- Pulls on a robot's arm from a hydraulic cylinder; always in tension, up to 73.5 kN, with every arm movement.
- Datum: rear pivot pin. The front pivot moves between 738 and 1,015 mm from it.
- Piston: 40 mm long behind the rod's shoulder, thread M27 x 2; its skirt reaches 12 mm over the Ø40 rod, with an O-ring.
- Piston's room: from 110 to 462 mm.
- Front eye: face 88 mm before the front pivot, thread M27 x 2; its bearing begins 43 mm behind that face.
- Seal and guide: Ø40, 195 bar.
- Dust may get under the bellows.
- 400 a year.

**Length.** With the pivots closest, 738 - 88 - 110 - 40 leaves 500 mm between the eye's face and the piston's shoulder. I take 495, so the piston stays 5 mm off the bottom. At full stretch its skirt ends at 444 mm, 18 mm short of the head.

**Ends.** Each has an M27 x 2 stud, 36 mm long, which stays 7 mm clear of the eye's bearing. In the thread relief, Ø24, the pull gives 73,500 / 452 = 163 MPa. That repeats with every stroke, so the steel is 42CrMo4. Under such a pull cracks would start in sharp inner corners, so each corner of the relief has a radius of 1 mm. At the shoulder it spreads to Ø26, so I ask the designers of the piston and the front eye for the usual countersink, Ø27, at the mouths of their threads.

**Surface.** The seal runs on the full Ø40. It is induction-hardened, ground and hard-chromed, so most grit does not score it; the studs are masked. Quartz dust is about as hard as the chrome and still can, so the rod is checked for scores whenever the bellows is off.

**Turning.** Both ends are alike, so the rod is turned on a centre, one half at a time. Tapered lead-ins, 3 mm long, let it pass the seals without cutting them.

The part in FreeCAD (millimetres):

```python
"""Piston rod. Its origin is the shoulder that meets the piston, 155 to 432 mm from the rear pivot; z runs toward the front eye."""

import FreeCAD as App
import Part
from FreeCAD import Vector

ROD_RADIUS = 20
ROD_LENGTH = 495

STUD = 13.5
STUD_LENGTH = 36
RELIEF_LENGTH = 4.15
RELIEF_RADIUS = 1  # in the inner corners of the thread reliefs, against cracks

# Half section (r, z), closed along the axis
corners = [
    (0, -STUD_LENGTH),
    (STUD - 1.5, -STUD_LENGTH),
    (STUD, 1.5 - STUD_LENGTH),
    (STUD, -RELIEF_LENGTH),
    (STUD - 1.5, -RELIEF_LENGTH),
    (STUD - 1.5, 0),
    (ROD_RADIUS - 1, 0),
    (ROD_RADIUS, 3),
    (ROD_RADIUS, ROD_LENGTH - 3),
    (ROD_RADIUS - 1, ROD_LENGTH),
    (STUD - 1.5, ROD_LENGTH),
    (STUD - 1.5, ROD_LENGTH + RELIEF_LENGTH),
    (STUD, ROD_LENGTH + RELIEF_LENGTH),
    (STUD, ROD_LENGTH + STUD_LENGTH - 1.5),
    (STUD - 1.5, ROD_LENGTH + STUD_LENGTH),
    (0, ROD_LENGTH + STUD_LENGTH),
]
points = [Vector(r, 0, z) for r, z in corners]
profile = Part.Face(Part.makePolygon(points + points[:1]))
rod = profile.revolve(Vector(0, 0, 0), Vector(0, 0, 1), 360)

# Inner corners of the thread reliefs
relief_ends = (-RELIEF_LENGTH, 0, ROD_LENGTH, ROD_LENGTH + RELIEF_LENGTH)
relief_edges = [
    e for e in rod.Edges
    if isinstance(e.Curve, Part.Circle)
    and abs(e.Curve.Radius - (STUD - 1.5)) < 1e-4
    and any(abs(e.Curve.Center.z - z) < 1e-4 for z in relief_ends)
]

result = rod.makeFillet(RELIEF_RADIUS, relief_edges)
Part.show(result)
```
